- Body of a 1 kW servo motor: it holds the stator, joins the two end brackets and sheds about 60 W.
- Datum: front face and shaft axis. The brackets' joint faces are 87 mm apart. Each has a 120 mm spigot, 5 mm long, with an O-ring.
- Stator: steel, 118.2 mm outside, from 20 to 70 mm. It must stay gripped at 140 °C and, together with a 3 mm pin at 45.3 mm, on top, resist 21.6 N m.
- Four M5 bolts run through on a 135 mm circle, at 30, 120, 210 and 300 degrees.
- M8 heads, 13 mm across, pass at the four corners on a 145 mm circle.
- On top: a connector block 42.6 mm wide, from 29 to 86 mm, on a gasket, with four M3 screws 31.8 mm apart in a square centred at 64 mm. Under it come the stator's pin, an M4 earth screw, at 63 mm and 13.2 mm to one side, and three 2 mm leads rising at about 72 mm.
- Coolant splash; nothing may leak in.
- Stay within 67 mm of the axis upward, downward and to either side. 6,000 a year.

A tube of constant section with passages along it suits extrusion, and 6063-T6 is sound enough to be bored for a shrink fit. The stator seat is 118 mm. The 0.2 mm of interference lasts to about 140 °C even in the widest H7 bore. Behind the stack the bore drops to 116 mm, which makes the shoulder that the stator is sunk against.

The corners are relieved with a 12 mm root radius, so the M8 heads pass and at least 5 mm of wall remains there round the stator. The bolt holes stay as extruded, 6 mm for M5, to absorb the profile's scatter. There are eight, mirrored, so that a sawn length can be machined either way round.

Grooves in the top start 23 mm off the middle and leave a flat for the block. A 22 x 13 mm window lets the leads out. The block's M3 holes are blind, 6 mm deep, so they cannot leak.

The model, in build123d:

```python
"""Housing. z = 0 is its front face, and y points up.

Sizes that end in _AT, and STACK_END, count from the motor's flange face, 15 mm in front of that.
"""

import math
from build123d import *

LEAD_IN = 0.5
FLANGE = 130
TIE_PCD = 135
TIE_ANGLE = 30
SPIGOT_D = 120
HOUSING_AT, HOUSING_L = 15, 87
FLAT_W, RELIEF_R, EDGE_R = 84, 12, 1
SHOULDER_W, SIDE_W, SIDE_H = 126, 129, 56
FLUTE_X, FLUTE_W, FLUTE_DEPTH, FLUTE_PITCH, FLUTES = 23, 3, 2, 6.2, 3
SIDE_FLUTE_Y = 22
PROFILE_BORE, RECESS_L = 116, 5.3
PROFILE_HOLE_D = 6  # the frame bolts' holes stay as extruded, with room for the profile's scatter
WINDOW_W, WINDOW_L, WINDOW_R, WINDOW_AT = 22, 13, 4, 88.5  # for the phase leads
EARTH_X = 13.2
EARTH_AT = 78
BLOCK_THREAD, BLOCK_DRILL = 5.2, 6  # depths of the four blind M3 holes
PIN_D = 3
PIN_AT = 60.3
STATOR_D = 118
STACK_AT = 35
STACK_L = 50
STACK_END = STACK_AT + STACK_L
SHELL_HOLES = 31.8
BLOCK_AT = 79


def polar(radius, degrees):
    return radius * math.cos(math.radians(degrees)), radius * math.sin(math.radians(degrees))


def circle_of(diameter, count, start=0):
    return [polar(diameter / 2, start + 360 * k / count) for k in range(count)]


def rounded(corners):
    """Each corner as the points where its edges end: one if it is sharp, or the start, middle and end of its arc."""
    spots = []
    for before, corner, after in zip(corners[-1:] + corners[:-1], corners, corners[1:] + corners[:1]):
        here = Vector(corner[:2])
        if len(corner) == 2:
            spots.append([here])
            continue
        a, b = (Vector(before[:2]) - here).normalized(), (Vector(after[:2]) - here).normalized()
        half, r = math.acos(a.dot(b)) / 2, corner[2]
        spots.append([here + a * (r / math.tan(half)), here + (a + b).normalized() * (r / math.sin(half) - r), here + b * (r / math.tan(half))])
    return spots


def outline(corners, plane=Plane.XZ):
    """A face through corners (a, b); a third number rounds that corner."""
    spots = rounded(corners)
    lines = [Edge.make_line(a[-1], b[0]) for a, b in zip(spots, spots[1:] + spots[:1])]
    arcs = [Edge.make_three_point_arc(*spot) for spot in spots if len(spot) == 3]
    with BuildSketch(plane) as sketch:
        make_face(lines + arcs)
    return sketch.sketch


def mirrored(quarter):
    """A whole outline from the corners of its first quarter, given from +x round to +y."""
    half = [*quarter, *[(-c[0], *c[1:]) for c in reversed(quarter)]]
    return [*half, *[(c[0], -c[1], *c[2:]) for c in reversed(half)]]


DOWN = (Align.CENTER, Align.CENTER, Align.MAX)
TIE_HOLES = circle_of(TIE_PCD, 4, TIE_ANGLE)
PROFILE_HOLES = TIE_HOLES + circle_of(TIE_PCD, 4, -TIE_ANGLE)
SHELL_SCREWS = [(a * SHELL_HOLES / 2, b * SHELL_HOLES / 2) for a, b in ((1, 1), (-1, 1), (-1, -1), (1, -1))]


def body_corners(flutes):
    """The section of housing and rear bracket: a square with relieved corners."""
    side, top = [(SIDE_W / 2, SIDE_H / 2, 10), (SHOULDER_W / 2, FLAT_W / 2, EDGE_R)], [(FLAT_W / 2, FLANGE / 2, EDGE_R)]
    if flutes:
        x, y, r = SIDE_W / 2, SIDE_FLUTE_Y, 0.4
        side[:0] = [(x, y, r), (x - FLUTE_DEPTH, y, r), (x - FLUTE_DEPTH, y + FLUTE_W, r), (x, y + FLUTE_W, r)]
        for k in reversed(range(FLUTES)):
            x, y = FLUTE_X + k * FLUTE_PITCH, FLANGE / 2
            top += [(x + FLUTE_W, y, r), (x + FLUTE_W, y - FLUTE_DEPTH, r), (x, y - FLUTE_DEPTH, r), (x, y, r)]
    return mirrored([*side, (FLAT_W / 2, FLAT_W / 2, RELIEF_R), *top])


HOUSING_FRONT_BORE = [(SPIGOT_D / 2 + 0.4, 0), (SPIGOT_D / 2, 1), (SPIGOT_D / 2, RECESS_L), (STATOR_D / 2 + LEAD_IN, RECESS_L), (STATOR_D / 2, RECESS_L + 1.5),
                      (STATOR_D / 2, STACK_END - HOUSING_AT), (PROFILE_BORE / 2 - 1, STACK_END - HOUSING_AT)]
HOUSING_REAR_BORE = [(r, HOUSING_L - z) for r, z in [*HOUSING_FRONT_BORE[:3], (PROFILE_BORE / 2 - 1, RECESS_L)]]
BLOCK_SCREWS = [(x, BLOCK_AT + z - HOUSING_AT) for x, z in SHELL_SCREWS]
EARTH_SCREW, PIN_HOLE = (-EARTH_X, EARTH_AT - HOUSING_AT), (0, PIN_AT - HOUSING_AT)

with BuildPart() as housing:
    with BuildSketch():
        add(outline(body_corners(True), Plane.XY))
        Circle(PROFILE_BORE / 2, mode=Mode.SUBTRACT)
        with Locations(*PROFILE_HOLES):
            Circle(PROFILE_HOLE_D / 2, mode=Mode.SUBTRACT)
    extrude(amount=HOUSING_L)
    revolve(outline([(0, 0), *HOUSING_FRONT_BORE, *reversed(HOUSING_REAR_BORE), (0, HOUSING_L)]), Axis.Z, mode=Mode.SUBTRACT)
    with BuildSketch(Plane.XZ.offset(-FLANGE / 2)):
        with Locations((0, WINDOW_AT - HOUSING_AT)):
            RectangleRounded(WINDOW_W, WINDOW_L, WINDOW_R)
        with Locations(EARTH_SCREW):
            Circle(2)  # M4
        with Locations(PIN_HOLE):
            Circle(PIN_D / 2)
    extrude(amount=15, mode=Mode.SUBTRACT)
    with Locations(*[Pos(x, FLANGE / 2, z) * Rot(-90, 0, 0) for x, z in BLOCK_SCREWS]):
        Cylinder(1.5, BLOCK_THREAD, align=DOWN, mode=Mode.SUBTRACT)  # M3
        Cylinder(1.25, BLOCK_DRILL, align=DOWN, mode=Mode.SUBTRACT)

result = housing.part
```
